An operator reads from this part how far a shaft has turned: one sits on the main shaft of a breaker mechanism and shows open or closed, another on its cam shaft and shows charged or discharged. Both shafts end in the same stub, 12 mm in diameter with a flat 5 mm from the axis, an M4 thread in the end and a chamfer of at least 0.5 mm round it. Only the last 5 mm of the stub is free. Some 10 mm in front of the main shaft's disc a bundle of wires crosses and hides about its upper half; the flat there faces up while the breaker is open, and turns 40° clockwise as it closes. The part should be 35 to 45 mm across and carry a mark that can be seen from the front. It is jerked round within some 30 ms at each operation, indoors. At two to a mechanism, 4,000 a year.

Started and stopped within 30 ms, the disc should be light, and at 4,000 a year a mould is worthwhile. ABS gives a clean visible face.

The disc is 41 mm across. A 3.5 mm face with a thin rim turned back at its edge is stiff enough without ribs. The hub reaches back 5 mm, as far as the stub is free, and its D-shaped bore takes the flat, so the disc can go on only one way round and cannot slip. The bore widens by 0.6° toward its mouth, which frees the core.

A countersunk hole in the middle lets an M4 screw lie flush in front. The mark is a shallow dimple, 3.5 mm across and 9 mm from the axis on the side opposite the flat; it comes out of the mould and cannot wear off like print. On the side of the flat, the main shaft's mark would lie behind the wires both open and closed. Opposite, it stays below them: its middle is 9 mm under the axis when open, and 9 × cos 40° = 6.9 mm under it when closed.

CAD program (CadQuery, mm):

```python
"""Indicator disc."""

import math

import cadquery as cq

ROOT_R = 0.5  # in the corner at the bore's end
DISC_D, DISC_HUB, STUB_D, STUB_FLAT = 41, 5, 12, 5
DRAFT = 0.6


def d_section(height, beyond):
    """Section of a shaft's stub with its flat, so much larger all round."""
    radius, flat = STUB_D / 2 + beyond, STUB_FLAT + beyond
    y = math.sqrt(radius**2 - flat**2)
    return (
        cq.Workplane(origin=(0, 0, height))
        .moveTo(flat, -y)
        .threePointArc((-radius, 0), (flat, y))
        .close()
        .val()
    )


def d_prism(start, depth, beyond, taper):
    """That section drawn down from a height; it narrows by its taper."""
    end = beyond - depth * math.tan(math.radians(taper))
    sections = [d_section(start, beyond), d_section(start - depth, end)]
    return cq.Workplane(obj=cq.Solid.makeLoft(sections))


r = DISC_D / 2
disc = (
    cq.Workplane("XZ")
    .polyline([(0, 0.5), (r - 2.1, 0.5), (r - 2, -1), (r, -1), (r - 0.1, 4), (0, 4)])
    .close()
    .revolve(360, (0, 0, 0), (0, 1, 0))
    .edges("%CIRCLE and (not <Z)")
    .fillet(0.8)
)

# hub, rounded where it meets the disc
disc = (
    disc.union(d_prism(1, 1 + DISC_HUB, 1.9, DRAFT))
    .edges(cq.selectors.BoxSelector((-9, -9, 0.3), (9, 9, 0.7), boundingbox=True))
    .fillet(0.8)
)

# bore for the stub, rounded at the round part of its end
disc = (
    disc.cut(d_prism(0, DISC_HUB, 0.05, -DRAFT))
    .edges(cq.selectors.BoxSelector((-7, -7, -0.1), (0, 7, 0.1)))
    .fillet(ROOT_R)
)

disc = (
    disc.faces(">Z")
    .workplane(origin=(0, 0, 4))
    .cskHole(2 * 2.25, 2 * 4.2, 90)  # ISO 7046 M4
    .cut(cq.Workplane(origin=(-9, 0, 7.6)).sphere(4))  # position mark, opposite the flat
)

result = disc
```
